We need 800,000 a year of the part that holds one motor and one rotor shaft of a small quadcopter at a true gear centre distance.

Take the rotor's axis as x = 0, outboard positive, heights from the floor.
- Motor: 7 mm can, 20 long, at x = -9.75, front face down at 70.9. Its 3.45 mm pinion is already fitted and enters from above. The can reaches about 60 °C.
- Two bronze bushes, 3 mm outside and 3 long: lower one from 73.8, upper one up to 89.8. A 1.46 mm shaft runs in them.
- A gear hub, 3.4 mm across, comes up to 73.6.
- The pod below has a round pocket, 10 mm in radius at height 70, and screw bosses for 1.5 mm screws at x = 12.6 (top at 74) and x = -23.5 (top at 76). The upper shell's boss comes down to 75 at x = 12.6.

The rotor lifts 0.46 N; a stalled rotor twists with 21 mN m.

The centre distance decides the layout: motor socket and bearing tube are one moulding, joined by a 1 mm web. ABS stands the 60 °C can, and injection moulding repeats the 9.75 mm.

The socket grips the can over 12 mm. It is snug at the floor, and three crush ribs take up the bore's draft above. A 4.1 mm hole in the floor passes the pinion. Two side windows cool the can; they cost two slides in the mould.

The tube has a shoulder for each bush and a bore of about 2 mm between them, clear of the shaft. Its foot is opened to 3.9 mm for the gear's hub.

A ring of 9.8 mm radius centres the carrier in the pod with 0.2 mm to spare. A 1 mm forked ear is clamped between the two bosses at the tip, and a ribbed tail takes the inboard screw. The screws stand 36 mm apart, so a stall loads each with 21 / 36.1 = 0.6 N.

A straight upright under the ear would foul the pod. At height 70 its outer corners would stand √(9.85² + 2.17²) = 10.09 mm from the rotor's axis, 0.09 mm more than the pocket's radius. So the upright keeps within the ring's 9.8 mm radius up to the ring's top, at height 72. Above that its corners stand at most 10.17 mm out, and the pocket has widened to 10.4 mm. The outer face there stays outside the ring, at x = 9.9 and more, so the mould draws downward from under the ear.

The model, in CadQuery:

```python
"""Carrier. One moulding holds motor and rotor shaft, so that their centres are true."""

import math
import cadquery as cq

WALL, RIB, DRAFT, PIN_DRAFT = 1.0, 0.9, 1.0, 0.6
CLEAR = 1.7
SEAM = 76
SPIGOT_Z = 75
MODULE = 0.3
GEAR_TEETH = 56
PINION_TEETH = 9
MOTOR_X = -MODULE * (GEAR_TEETH + PINION_TEETH) / 2
MOTOR_D = 7
MOTOR_Z = 70.9
BITE = 0.09
PRESS = 0.04
GEAR_HUB = 3.4
GEAR_HUB_TOP = 73.6
SLEEVE_D = 3
SLEEVE_L = 3
FLOAT = 0.2
SLEEVE_Z, SLEEVE_TOP = GEAR_HUB_TOP + FLOAT, 89.8
CRUSH_RIB = 0.4
TUBE_D, TUBE_TOP, TUBE_BORE = 5.7, SLEEVE_TOP - 0.1, 2.2
CARRIER_Z, RING_R, RING_H, SOCKET_D, SOCKET_TOP = 70, 9.8, 2, 9.1, 83
SPOKES = (0, 95, 265)
MOTOR_WINDOW_W, MOTOR_WINDOW_Z = 2.8, (74.8, 80.8)
TIP_X, EAR_Z, EAR_W = 12.6, 74, 4.2  # the screw line through the pod's tip, and the carrier's ear on it
TAIL_X, TAIL_W = -23.5, 5.4


def tan(degrees):
    return math.tan(math.radians(degrees))


def post(at, d, tip, root, draft):
    """An upright pin of diameter d at the height tip, which widens by its draft toward root."""
    height = abs(root - tip)
    up = cq.Vector(0, 0, 1 if root > tip else -1)
    return cq.Workplane(obj=cq.Solid.makeCone(d / 2, d / 2 + height * tan(draft), height, cq.Vector(*at, tip), up))


def pad(root, length, width, height, draft):
    """A block on the workplane root, which narrows by its draft to length and width at its tip."""
    grow = 2 * height * tan(draft)
    return root.rect(length + grow, width + grow).extrude(height, taper=draft)


def ribbed_seat(d, floor, mouth, draft):
    """The drafted bore for a part of diameter d, which is gripped all round at its floor and by three crush ribs from there on."""
    ribs = (
        cq.Workplane("XY", origin=(0, 0, floor))
        .polarArray((d - BITE) / 2, 60, 360, 3)
        .rect((d + BITE) / 2, CRUSH_RIB, centered=(False, True))
        .extrude(mouth - floor)
    )
    return post((0, 0), d - PRESS, floor, mouth, draft).cut(ribs)


def motor_bore():
    return ribbed_seat(MOTOR_D, MOTOR_Z, SOCKET_TOP, DRAFT).translate((MOTOR_X, 0, 0))


def motor_windows(reach=SOCKET_D / 2 + 0.5):
    z0, z1 = MOTOR_WINDOW_Z
    root = cq.Workplane("XZ", origin=(MOTOR_X, reach, (z0 + z1) / 2))
    return pad(root, MOTOR_WINDOW_W, z1 - z0, reach - 2, DRAFT).mirror("XZ", union=True)


lower, upper = SLEEVE_Z + SLEEVE_L, SLEEVE_TOP - SLEEVE_L  # the sleeves' shoulders

# pilot ring
carrier = cq.Workplane("XY", origin=(0, 0, CARRIER_Z)).circle(RING_R).circle(RING_R - WALL).extrude(RING_H)

carrier = (
    carrier
    .union(post((0, 0), TUBE_D - 0.1, TUBE_TOP, CARRIER_Z, PIN_DRAFT))
    .union(post((MOTOR_X, 0), SOCKET_D, SOCKET_TOP, CARRIER_Z, DRAFT))
    .union(pad(cq.Workplane("XY", origin=(MOTOR_X / 2, 0, CARRIER_Z)), -MOTOR_X, WALL, SOCKET_TOP - 0.5 - CARRIER_Z, PIN_DRAFT))
)

for turn in SPOKES:
    end = EAR_Z + 0.8 if turn == 0 else CARRIER_Z + RING_H - 0.2
    side = (
        cq.Workplane("XZ")
        .polyline([(2, CARRIER_Z), (RING_R - 0.3, CARRIER_Z), (RING_R - 0.4, end), (5, 75.2), (2, 80)])
        .close()
        .extrude(1, both=True)
    )
    spoke = side.intersect(pad(cq.Workplane("XY", origin=(RING_R / 2, 0, CARRIER_Z - 1)), RING_R, RIB, 82 - CARRIER_Z, PIN_DRAFT))
    carrier = carrier.union(spoke.rotate((0, 0, 0), (0, 0, 1), turn))

# forked ear at the pod's tip
ear = (
    cq.Workplane("XY", origin=(RING_R - WALL, 0, EAR_Z))
    .rect(TIP_X + 0.9 - RING_R + WALL, EAR_W, centered=(False, True))
    .extrude(SPIGOT_Z - EAR_Z)
)
fork = cq.Workplane("XY", origin=(TIP_X + 1, 0, EAR_Z)).slot2D(2 + CLEAR, CLEAR).extrude(SPIGOT_Z - EAR_Z)
carrier = carrier.union(ear.cut(fork))

ring_top = CARRIER_Z + RING_H  # up to here the riser keeps within the ring, to clear the pod's pocket
riser = (
    cq.Workplane("XZ")
    .polyline([
        (RING_R - WALL - 0.4, CARRIER_Z), (RING_R - 0.3, CARRIER_Z), (RING_R - 0.3, ring_top),
        (RING_R + 0.1, ring_top), (RING_R + 0.15, EAR_Z), (RING_R - WALL, EAR_Z),
    ])
    .close()
    .extrude(EAR_W, both=True)
    .intersect(pad(cq.Workplane("XY", origin=(TIP_X / 2, 0, CARRIER_Z)), TIP_X, EAR_W, EAR_Z - CARRIER_Z, DRAFT))
)
carrier = carrier.union(riser)

# tail
tail = (
    cq.Workplane("XY", origin=(0, 0, SEAM))
    .moveTo((TAIL_X + MOTOR_X) / 2, 0)
    .slot2D(MOTOR_X - TAIL_X + TAIL_W, TAIL_W)
    .moveTo(TAIL_X, 0)
    .circle(CLEAR / 2)
    .extrude(WALL)
)
tail_ribs = (
    cq.Workplane("XZ")
    .workplane(offset=TAIL_W / 2 - 0.1 - RIB)
    .polyline([
        (TAIL_X + 2, SEAM + 0.5), (MOTOR_X, SEAM + 0.5), (MOTOR_X, SEAM + 3.6),
        (TAIL_X + 6, SEAM + 3), (TAIL_X + 2.2, SEAM + 1.4),
    ])
    .close()
    .extrude(RIB)
    .mirror("XZ", union=True)
)
carrier = carrier.union(tail).union(tail_ribs)

carrier = (
    carrier
    .cut(motor_bore())
    .cut(post((MOTOR_X, 0), 4.1, CARRIER_Z, MOTOR_Z + 1, 2))  # the pinion passes the floor
    .cut(motor_windows())
    .cut(post((0, 0), GEAR_HUB + 0.5, SLEEVE_Z + 0.4, CARRIER_Z, PIN_DRAFT))
    .cut(post((0, 0), TUBE_BORE - 0.2, upper, lower, PIN_DRAFT))
    .cut(ribbed_seat(SLEEVE_D, lower, SLEEVE_Z, PIN_DRAFT))
    .cut(ribbed_seat(SLEEVE_D, upper, TUBE_TOP, PIN_DRAFT))
)
for mouth, inward in ((SLEEVE_Z + 0.4, 0.45), (TUBE_TOP, -0.45)):  # lead-ins
    carrier = carrier.cut(post((0, 0), SLEEVE_D - 0.2, mouth + inward, mouth, 30))

result = carrier
```
